- One of two front landing legs of a spraying drone; 4,000 a year.
- Straight, leaning 21° from the vertical. Distances run up its axis from the skid's axis.
- 0: skid tube, 18 mm outside, which the leg must not touch. Its fitting has an 18.1 mm bore and a 4 mm bolt at 36.
- 138: crossbar fitting, same bore, 4 mm bolt.
- 360: tank clamp on an 18 mm seat, with an M5 bolt through the leg in the plane of its lean.
- 489.3: frame socket, 18.1 mm bore, 4 mm bolt. The frame's level underside crosses the axis at 513.3.
- The 4 mm bolts run fore and aft.
- Hard landing: 268 N straight up at the skid.
- Wet soil and fertiliser.

The fittings ask for an 18 mm tube, so wall and alloy are what's left to choose. The tank clamp's bolt decides them, because its hole pierces the leg where outward bending is greatest on the surface.

There the landing gives 268 x sin 21° x 360 = 34.6 N m. With a 1.5 mm wall and a 5.2 mm hole, 178 mm³ remain: 194 MPa, against about 275 at yield for 6061-T6. A 1 mm wall would see 263, too close.

The leg is 498.5 mm long. It begins at 9.5 mm, half a millimetre clear of the skid tube. It ends at 508: a square-cut end needs 3.5 mm under the sloping frame and has 5.3.

The other three holes are 4.1 mm, close on their bolts so that the joints don't rattle. They run fore and aft, near the neutral axis. Sawn, drilled in one jig and anodised black.

The part in build123d (millimetres):

```python
"""Front leg. z runs up its axis from its lower end, which lies 9.5 up from the skid's axis; y runs fore and aft."""

import math
from collections import namedtuple
from build123d import *

ARM_Z = 517
PITCH = {3: 0.5, 4: 0.7, 5: 0.8, 6: 1}
CROSS_HOLE = 4.1  # close on the M4 bolts that pin the tubes; their locknuts are only drawn snug
PLATE_T = 2.28
FRAME_HALF = 22  # from the arm axes to each plate
FLOOR_Z = ARM_Z - FRAME_HALF  # top of the lower plate
UNDER_Z = FLOOR_Z - PLATE_T
GEAR_D = 18
GEAR_BORE = 15
FOAM_D = 27
SKID_Z = FOAM_D / 2
LEG_LEAN = 21
LEAN = math.radians(LEG_LEAN)
LEG_TOP = (UNDER_Z - SKID_Z) / math.cos(LEAN)
LEG_ENDS = (9.5, 508)
TEE_BOLT = 36
BAR_AT = 138
SADDLE_AT = 360
LEG_SOCKET_BOLT = 24
STANDING = (Align.CENTER, Align.CENTER, Align.MIN)
Bore = namedtuple("Bore", "at way d depth kind", defaults=["drill"])  # kind: drill, ream, tap or blind tap


def slope(degrees):
    return math.tan(math.radians(degrees))


def toward(at, way):
    """The place whose z points along way."""
    return Location(Plane(origin=at, z_dir=way))


def post(at, way, d, length, draft=0, mode=Mode.ADD):
    """A round feature of the part being built, d across at its foot, narrowing by the draft."""
    with Locations(toward(at, way)):
        if draft:
            Cone(d / 2, d / 2 - length * slope(draft), length, align=STANDING, mode=mode)
        else:
            Cylinder(d / 2, length, align=STANDING, mode=mode)


def bores(holes):
    """Machined holes of the part being built. A blind thread has three pitches of tap drill, and its point, beyond it."""
    for hole in holes:
        post(hole.at, hole.way, hole.d, hole.depth, mode=Mode.SUBTRACT)
        if hole.kind == "blind tap":
            core, depth = hole.d - PITCH[hole.d], hole.depth + 3 * PITCH[hole.d]
            post(hole.at, hole.way, core, depth, mode=Mode.SUBTRACT)
            with Locations(toward(Vector(hole.at) + Vector(hole.way) * depth, hole.way)):
                Cone(core / 2, 0, 0.3 * core, align=STANDING, mode=Mode.SUBTRACT)


def across(at, way, outer, d=CROSS_HOLE):
    """A hole right through something round that is outer across."""
    return Bore(tuple(Vector(at) - Vector(way) * outer / 2), way, d, outer)


def leg_holes(*more):
    places = [(TEE_BOLT, (0, 1, 0), CROSS_HOLE), (SADDLE_AT, (1, 0, 0), 5.2), (LEG_TOP - LEG_SOCKET_BOLT, (0, 1, 0), CROSS_HOLE), *more]
    return [across((0, 0, at - LEG_ENDS[0]), way, GEAR_D, d) for at, way, d in places]


FRONT_LEG_HOLES = leg_holes((BAR_AT, (0, 1, 0), CROSS_HOLE))
LEG_L = LEG_ENDS[1] - LEG_ENDS[0]
outer = GEAR_D
bore = GEAR_BORE
length = LEG_L
holes = FRONT_LEG_HOLES

with BuildPart() as part:
    with BuildSketch():
        Circle(outer / 2)
        Circle(bore / 2, mode=Mode.SUBTRACT)
    extrude(amount=length)
    bores(holes)

result = part.part
```
